- The sliding member of a telescopic lifting beam, one at each end; the same part should serve left and right.
- Runs on the floor of a fixed beam with a 68 mm square bore, 632 mm deep from mouth to middle, where the opposite slide begins.
- Outside the beam, an end section grips its last 250 mm.
- Stroke 380 mm, by hand, with at least 250 mm left in the beam. It is locked at both ends of the stroke and at steps under 80 mm.
- Lock: a 12 mm pin through the beam's back wall, 600 mm from the beam's middle and 34 mm above its floor.
- Load: 1.96 kN downward, 0.80 m outside the mouth at full stroke.
- Greased, in workshop dust.
- 400 a year.

At the beam's mouth the moment is 1.96 kN x 0.80 m = 1.57 kN m. A 65 x 5 mm square tube in S355 has a section modulus of about 21 cm³, so it sees some 75 MPa. It also leaves 3 mm in the bore for wear pads and tolerance.

The length adds up as 250 in the beam, 380 of stroke and 250 in the end section: 880 mm, sawn square.

Six index holes, 76 mm apart, give five steps. They are 14 mm for the 12 mm pin, so that it still enters when tube and welds vary by up to 1 mm. They lie 1.5 mm above the tube's middle, because the tube rests on the floor while the pin is at the beam's centre. There the bending stress is close to nothing, so the holes cost little strength.

Each hole goes through both webs. Turned end for end, the tube then fits the other side.

CAD program (FreeCAD, mm):

```python
"""Slide tube. x = 0 is its inner end, 2 mm (SLIDE_TAIL) outward of the beam's middle when the tube is pushed in; z = 0 is the tube's middle, 32.5 mm above the beam's floor."""

import FreeCAD as App
import Part
from FreeCAD import Vector

BEAM = 80
CENTRE_WALL = 6
SLIDE, SLIDE_WALL, SLIDE_R, SLIDE_L, SLIDE_TAIL = 65, 5, 7, 880, 2  # telescope tube; its running faces are left bare and greased
SLIDE_GAP = BEAM - 2 * CENTRE_WALL - SLIDE  # above it: it lies on the beam's floor
PIN_X = 600
STROKE, STEPS, INDEX_HOLE = 380, 5, 14  # 250 stay in the beam at full stroke; the holes' play takes up the scatter of tube and weld
INDEX_XS = [PIN_X - SLIDE_TAIL - k * STROKE / STEPS for k in range(STEPS + 1)]


def rounded_bar(w, h, r, length):
    """A bar along x, centred on the x axis, with its long edges rounded."""
    bar = Part.makeBox(length, w, h, Vector(0, -w / 2, -h / 2))
    return bar.makeFillet(r, [e for e in bar.Edges if e.BoundBox.XLength > length / 2])


tube = rounded_bar(SLIDE, SLIDE, SLIDE_R, SLIDE_L)
tube = tube.cut(rounded_bar(SLIDE - 2 * SLIDE_WALL, SLIDE - 2 * SLIDE_WALL, SLIDE_R - SLIDE_WALL, SLIDE_L))
holes = [
    Part.makeCylinder(INDEX_HOLE / 2, 2 * SLIDE, Vector(x, -SLIDE, SLIDE_GAP / 2), Vector(0, 1, 0))
    for x in INDEX_XS
]  # through both webs: one tube for left and right
tube = tube.cut(holes)

result = tube
Part.show(result)
```
